The carbide nozzle tube of a waterjet head, 7.62 mm across, wears out and is changed from below with a spanner. A slit brass collet grips it. From the end of the head's nose downwards, the collet tapers from 11 to 8.4 mm over 4 mm, then stays 8.4 mm for another 4 mm. The nose has an M14 x 1 male thread, and a shoulder 14 mm above its end. Design the nut that closes the collet, 60 a year. The jet's reaction is only about 50 N, but wet garnet gets everywhere, and the tube must come free when the nut is slackened.

The nut has to push on the collet's taper and on nothing else. Its inside carries the same 18° cone, from 8.5 mm up to 9.7 mm, so it meets the collet on a band rather than on an edge. Below that, an 8.5 mm bore clears the collet's straight end. At 18° a side the taper doesn't lock, and the collet lets go when the nut is turned back.

The M14 x 1 thread is 10 mm long, with a 2 mm relief at its floor for the threading tool. That relief keeps the nut's floor 2 mm below the nose, and its top stays 4 mm below the head's shoulder, so it can be tightened further.

I turn it from 22 mm hexagon bar, which gives the spanner its flats without milling and leaves 3.8 mm of wall at the thread relief. Stainless 304 doesn't rust onto the nose in the wet. But the nose is stainless too, 17-4PH, and the two can gall and seize if they are screwed together dry. Wipe the garnet off both threads and put anti-seize paste on them at every tube change. The hexagon's corners are turned off at both ends.

The model, in OpenSCAD:

```openscad
// Collet nut, as it sits on the head: z runs up from the nozzle tube's tip,
// and the nose ends at z = 44.

$fn = 96;

CONE = tan(30);
NOSE_D = 14;
NOSE_Z = 44;
COLLET_SMALL = 8.4;
COLLET_LARGE = 11;
COLLET_NUT = 22;
COLLET_NUT_Z0 = 34;
COLLET_NUT_Z1 = 54;
COLLET_CONE_Z = 40;
COLLET_NUT_BORE = 8.5;
eps = 0.01;

// Round the z axis, out to a diameter.
module groove(d, z0, z1) {
    translate([0, 0, z0])
        cylinder(d = d, h = z1 - z0);
}

module hexagon(across) {
    circle(r = across / sqrt(3), $fn = 6);
}

// With its corners turned off at 30 degrees.
module hex_head(across, z0, z1) {
    r = 0.6 * across;
    drop = 0.1 * across * CONE;
    intersection() {
        translate([0, 0, z0])
            linear_extrude(height = z1 - z0)
                hexagon(across);
        rotate_extrude()
            polygon([
                [0, z0], [across / 2, z0], [r, z0 + drop],
                [r, z1 - drop], [across / 2, z1], [0, z1]
            ]);
    }
}

floor_z = NOSE_Z - 2;
bore = COLLET_NUT_BORE / 2;
slope = (COLLET_LARGE - COLLET_SMALL) / 2 / (NOSE_Z - COLLET_CONE_Z);
cone = [
    [bore, COLLET_CONE_Z - (COLLET_SMALL / 2 - bore) / slope],
    [COLLET_SMALL / 2 + (floor_z - COLLET_CONE_Z) * slope, floor_z]
];

difference() {
    hex_head(COLLET_NUT, COLLET_NUT_Z0, COLLET_NUT_Z1);
    rotate_extrude()
        polygon([
            [0, COLLET_NUT_Z0 - eps], [bore, COLLET_NUT_Z0 - eps],
            cone[0], cone[1],
            [NOSE_D / 2, floor_z], [NOSE_D / 2, COLLET_NUT_Z1 + eps],
            [0, COLLET_NUT_Z1 + eps]
        ]);
    groove(NOSE_D + 0.4, floor_z, NOSE_Z);
}
```
